Stretch film and pallet straps lie about on cold-store floors and wind themselves into caster wheels. Each side of a robot's caster gets a cover against that.

- The wheel is 150 mm in diameter and 40 mm wide, with its axle 75 mm above the floor.
- The cover is held by a strap that stands still with the caster's fork. The strap's outer face is 35 mm from the wheel's middle plane and has two M5 threads, 36 mm above and below the axle. Between them, the M6 countersunk screw that holds the axle lies flush with that face.
- Keep at least 5 mm off the floor.
- The caster swivels about an upright axis 45 mm from the axle. Stay within the 122 mm radius that the wheel itself sweeps.
- No working load, only knocks from loose film and wood splinters.
- Frost and meltwater, −30 to +25 °C.
- 240 a year.

A plain round plate does the job. At 130 mm diameter it hides all of the wheel but the outer 10 mm of tread, and its lower edge stays 10 mm above the floor.

The swivel sets the other limit. The disc's outer face is 38 mm from the wheel's middle and its edge 45 + 65 = 110 mm from the swivel axis, so its corner sweeps √(110² + 38²) = 116 mm, inside the wheel's own 122.

I cut it by laser from 3 mm aluminium 6061, which needs no paint and does not rust in meltwater. It weighs about 0.1 kg. Two 5.5 mm holes, 72 mm apart, take M5 screws. With nothing in the middle, the disc also covers whatever holds the axle.

The part in CadQuery (millimetres):

```python
"""Side disc. Keeps stretch film and straps out of the caster.

Drawn lying flat about the wheel's axle: y is up on the robot, and z = 0 is the face that lies on the strap.
"""

import cadquery as cq

SIDES = (-1, 1)
CLEAR = {3: 3.4, 4: 4.5, 5: 5.5, 6: 6.6, 8: 9, 10: 11, 12: 13.5}
DISC_D = 130
DISC_T = 3
DISC_SCREW = 36
DISC_SCREWS = [(0, s * DISC_SCREW) for s in SIDES]


disc = (
    cq.Workplane("XY")
    .circle(DISC_D / 2)
    .pushPoints(DISC_SCREWS)
    .circle(CLEAR[5] / 2)
    .extrude(DISC_T)
)

result = disc
```
